We need a spring to go under each head and each nut of a busbar joint, 16,000 a year at four per section. Two M8 x 100 bolts of grade 8.8, 46 mm apart, squeeze a pack 75 mm thick over its steel pressure plates.

Each nut takes 20 N m, which gives about 14 kN. The pack may settle by 0.15 mm over the years, and at least 10 kN must remain. Bolt and pack alone stretch and close by only about 0.2 mm at 14 kN.

The spring stands on a pressure plate 45 mm high, with an 18.6 mm hole round the bolt. In that hole an insulating sleeve, 10.5 mm outside, ends level with the plate's outer face; it must carry no load. Heads and nuts are 13 mm across flats; the nuts, 12 mm high, need their full thread, which leaves about 6 mm for each spring. The joint is enclosed.

Without a spring, 0.15 mm of settling would use up three quarters of the stretch in the bolt and pack, and leave only about 3.5 kN on the contacts. A cone 30 mm across, 3 mm thick and 4.5 mm high closes by an estimated 0.24 mm at 14 kN. Two of them with bolt and pack come to about 21 kN/mm, so settling leaves 14 − 0.15 × 21 = 10.9 kN.

At 3 mm thick I estimate that the cone collapses at 24 kN, still to be tested; the bolt yields first at 36.6 × 640 = 23.4 kN.

The rim stands on solid plate, well outside the 18.6 mm hole. Its hollow is 1.5 mm deep, so the sleeve's end stays clear under load. A flat land of 12 mm round the 8.4 mm bore gives the nut 58 mm² to bear on.

Spring steel is blanked and dished soft, then hardened, tempered and preset, so that it takes its set before assembly. Zinc flake avoids hydrogen embrittlement.

The model, in FreeCAD:

```python
"""Disc spring. A cone from bore to rim: the rim stands on z = 0, and the face of the nut or bolt head bears on the land round the bore."""

import FreeCAD as App
import Part
from FreeCAD import Vector

SPRING_D, SPRING_H = 30, 4.5
SPRING_BORE, SPRING_CROWN_D, SPRING_T, SPRING_LAND = 8.4, 12, 3, 0.4  # bears 24 kN, more than its bolt


def spring_faces(height):
    """The hollow and the crowned face of a disc spring of that height, each from the bore to the rim."""
    bore, crown, rim = SPRING_BORE / 2, SPRING_CROWN_D / 2, SPRING_D / 2
    under = height - SPRING_T
    return ([(bore, under), (crown - SPRING_LAND, under), (rim - SPRING_LAND, 0), (rim, 0)],
            [(bore, height), (crown, height), (rim, SPRING_T)])


hollow, crowned = spring_faces(SPRING_H)
points = [Vector(x, 0, z) for x, z in [*hollow, *reversed(crowned)]]
profile = Part.Face(Part.makePolygon(points + points[:1]))

result = profile.revolve(Vector(0, 0, 0), Vector(0, 0, 1), 360)
Part.show(result)
```
